- Removable half of the cover round a treatment head; off, it gives access to leads and tubes.
- Datum: the tool face, z = 0, z up. The halves meet on x = 0; this one lies at negative x.
- The fixed half's edge sets the outline at the seam: y = 40 to -40 at z = 13, 79 to -109 at z = -77, 65 to -110 at z = -122. It has a tongue 2 mm high, from 1.7 to 2.85 mm under the skin, measured level, which runs from z = -115 to 5 on the side of negative y and from z = -115 to -58 on the other.
- Top: round a 72 mm flange, clear of it. Bottom: round a 103.8 mm collar, whose shoulder is at z = -133.8.
- A rubber hose sleeve rises from y = 63, z = -27, leaning 28° toward +y. Its 25 mm neck, from 5 to 12 mm along it, must be gripped.
- Two posts for 2.9 mm tapping screws end at x = -56, y = ±24, z = -72.
- A distance sensor looks down at y = -80 through a 12 mm window.
- Pushed by hand with up to 50 N; wiped daily. 150 a year.

The seam groove, screw wells and sleeve seat rule out a formed sheet. Even at 150 a year I mould the shell in ABS V0, which gives all of them in one shot and a wipeable skin.

The wall is 3 mm measured level. Square to the skin it is thinner where the skin slopes, down to about 1.7 mm above the nose. The mould opens square to the seam, so the end faces are shallow cones and the chin leans 1°. Inside corners at the chin have a 1.5 mm radius.

The groove is open to the inside. It starts 1.4 mm under the skin, again measured level, and is 2.3 mm deep, which leaves 0.3 mm outside the tongue and beyond its tip. On the slope above the nose the lip outside it is only about 0.8 mm thick. Before the moulds are cut, the inner face, groove and tongue must be set in square to the skin on both halves, which gives a 3 mm wall and a 1.4 mm lip there too. It locates the edge, so two screws are enough. Their heads sit in wells about 17 mm deep on 2.5 mm floors, which rest on the posts; short screws then do. A cloth does not reach into the wells, which are 7 mm wide, so I close each with a soft silicone plug, 7.5 mm across at its top and flush with the skin. It tapers like the well and is 0.3 mm over its size, which holds it, and it stands on the screw's head, so a finger does not push it in. The skin slopes by about 18° across the well at y = 24 and by 12° across the other, so the plugs have slanted tops and are two different pieces, which fill about 14 and 15.5 mm in the middle. The squeeze makes them about 9% longer, so they are moulded 13 and 14.2 mm long there. To take the shell off, one hooks them out with a pick, and fits new ones afterwards.

The half bore for the sleeve is 24.2 mm across, so closing the shell squeezes the 25 mm neck. The top opening is 74.6 mm, 1.3 mm clear of the flange all round. The lower edge stops 0.8 mm above the collar's shoulder at its outside and 0.66 mm at its bore, so a gate mark lower than that does not hold it off.

The model below still has the inner face and groove set in level. The plugs are pieces of their own and are not in it.

The part in CadQuery (millimetres):

```python
"""Outer head shell."""

import math
import cadquery as cq

TOOL_D = 72
HEAD_WALL, DRAFT = 3, 1
HEAD_FILLET = HEAD_WALL / 2  # in the chin's inside corners
NECK_BORE, RANGER_WINDOW = TOOL_D + 2.6, 12  # round the tool flange, and under the distance sensor
HEAD_ROWS = [(-122, 65, 45), (-100, 75, 35), (-77, 79, 30), (-55, 75, 27), (-32, 62, 17), (-10, 47, 3), (13, 40, 0)]
HEAD_LOW, HEAD_LOW_D, HEAD_MOUTH = -133, 112, 104
SLEEVE_AT = (0, 63, -27)
SLEEVE_LEAN = 28
SLEEVE_D = 29
SLEEVE_NECK_D = 25
SLEEVE_BOSS, SLEEVE_SEAT_D = 12, SLEEVE_NECK_D - 0.8  # the top of the shells' boss along the sleeve, and its bore
RANGER_Y = -80
TONGUE, TONGUE_SPANS = (1.7, 2.85, 2), [(-1, -115, 5), (1, -115, -58)]  # on the shells' seam: from and to under the skin, and its height; side, from and to
COVER_SCREWS, COVER_SEAT, COVER_FLOOR = [(-24, -72), (24, -72)], 56, 2.5  # the outer shell is screwed to two posts: y and z, and how far out


def sin(angle):
    return math.sin(math.radians(angle))


def cos(angle):
    return math.cos(math.radians(angle))


def tan(angle):
    return math.tan(math.radians(angle))


def around(count, start=0.0):
    return [start + 360 * k / count for k in range(count)]


def turn(outline, at=cq.Location()):
    """Revolves an outline of (diameter, z) about z."""
    solid = cq.Workplane("XZ").polyline([(d / 2, z) for d, z in outline]).close().revolve(360, (0, 0, 0), (0, 1, 0))
    return cq.Workplane(obj=solid.val().moved(at))


def beyond(plane):
    """All that lies on the normal's side of a plane."""
    return cq.Workplane(plane).rect(500, 500).extrude(400)


SLEEVE = cq.Location(cq.Vector(*SLEEVE_AT), cq.Vector(1, 0, 0), -SLEEVE_LEAN)


def bulb(wall=0.0):
    def section(z, radius, nose):
        points = [cq.Vector((radius - wall) * cos(t) * (1 + nose / 250 * max(-sin(t), 0) ** 2), (radius - wall) * sin(t) - nose * max(-sin(t), 0) ** 2, z) for t in around(24, 90)]
        return cq.Wire.assembleEdges([cq.Edge.makeSpline(points, periodic=True, parameters=list(range(25)))])
    return cq.Workplane(obj=cq.Solid.makeLoft([section(*row) for row in HEAD_ROWS]))


def chin_plane(rise=0.0):
    return cq.Plane(origin=(0, 0, HEAD_ROWS[0][0] + rise), xDir=(0, 1, 0), normal=(-sin(DRAFT), 0, cos(DRAFT)))


def head_outside():
    """The half at +x; its ends are shallow cones, so that they leave the mould."""
    (chin, chin_r, _), (neck, neck_r, _), slope = HEAD_ROWS[0], HEAD_ROWS[-1], tan(2 * DRAFT)
    body = (
        bulb()
        .intersect(beyond(chin_plane(0.1)))
        .cut(turn([(0, neck - 1 + neck_r * slope), (2 * neck_r + 20, neck - 1 - 10 * slope), (2 * neck_r + 20, neck + 9), (0, neck + 9)]))
        .union(turn([(0, HEAD_LOW - HEAD_LOW_D / 2 * slope), (HEAD_LOW_D, HEAD_LOW), (2 * chin_r, chin + 2), (0, chin + 2)]))
        .union(turn([(0, -32), (SLEEVE_D + 19, -32), (SLEEVE_D + 5, SLEEVE_BOSS), (0, SLEEVE_BOSS + SLEEVE_D / 2 * slope)], SLEEVE))  # boss of the hose sleeve
        .intersect(beyond("YZ"))
    )
    return body.edges("%ELLIPSE").fillet(HEAD_FILLET)  # where the cone meets the chin


def head_room():
    """The hollow of the half at +x."""
    room = bulb(HEAD_WALL).intersect(beyond(chin_plane(HEAD_WALL))).intersect(beyond("YZ"))
    return room.faces("<Z").edges("not %LINE").fillet(HEAD_FILLET)


def half_shell():
    """What both halves of the bulb share, at +x."""
    chin, neck = HEAD_ROWS[0][0], HEAD_ROWS[-1][0]
    # window of the distance sensor
    window = cq.Workplane("XY", origin=(0, RANGER_Y, chin - 2 * HEAD_WALL)).circle(RANGER_WINDOW / 2).extrude(4 * HEAD_WALL)
    return (
        head_outside()
        .cut(head_room())
        .cut(turn([(0, HEAD_LOW - 5), (HEAD_MOUTH, HEAD_LOW - 5), (HEAD_MOUTH, HEAD_LOW + 3), (HEAD_MOUTH + 18, chin + 2), (HEAD_MOUTH + 18, chin + 5), (0, chin + 5)]))
        .cut(turn([(0, neck - 6), (NECK_BORE, neck - 6), (NECK_BORE, neck + 5), (0, neck + 5)]))
        .cut(turn([(0, -32), (SLEEVE_D + 12, -32), (SLEEVE_D + 0.6, 5), (SLEEVE_SEAT_D, 5), (SLEEVE_SEAT_D, 15), (0, 15)], SLEEVE))
        .cut(window)
    )


def seam_band(outer, inner, play=0.0):
    """Strips of the plane between the shells, from one depth under the skin to another."""
    faces = []
    for side, low, high in TONGUE_SPANS:
        corners = [(0, low - play), (side * 150, low - play), (side * 150, high + play), (0, high + play)]
        span = cq.Face.makeFromWires(cq.Wire.makePolygon([cq.Vector(0, y, z) for y, z in corners], close=True))
        faces += span.intersect(bulb(outer).val()).cut(bulb(inner).val()).Faces()
    return faces


def cover_well(y, z):
    """The well and hole of one of the outer shell's screws, at +x. A silicone plug on the screw's head closes the well."""
    floor = COVER_SEAT + COVER_FLOOR
    return turn(
        [(0, COVER_SEAT), (3.4, COVER_SEAT), (3.4, floor), (6.6, floor), (6.6 + 60 * tan(DRAFT), floor + 30), (0, floor + 30)],
        cq.Location(cq.Plane(origin=(0, y, z), xDir=(0, 1, 0), normal=(1, 0, 0))),
    )


def head_cover():
    """The outer shell at +x. It comes off to plug the coil's leads and tubes, and to change hose or sensor."""
    shell = half_shell()
    for face in seam_band(TONGUE[0] - 0.3, HEAD_WALL + 1, 0.3):
        shell = shell.cut(cq.Workplane(obj=cq.Solid.extrudeLinear(face, cq.Vector(TONGUE[2] + 0.3, 0, 0))))
    for y, z in COVER_SCREWS:
        post = cq.Solid.makeCone(5.3, 5.3 + 30 * tan(DRAFT), 30, cq.Vector(COVER_SEAT, y, z), cq.Vector(1, 0, 0))
        shell = shell.union(cq.Workplane(obj=post).intersect(bulb(HEAD_WALL / 2)))
    for y, z in COVER_SCREWS:
        shell = shell.cut(cover_well(y, z))
    return shell


result = head_cover().mirror("YZ")
```
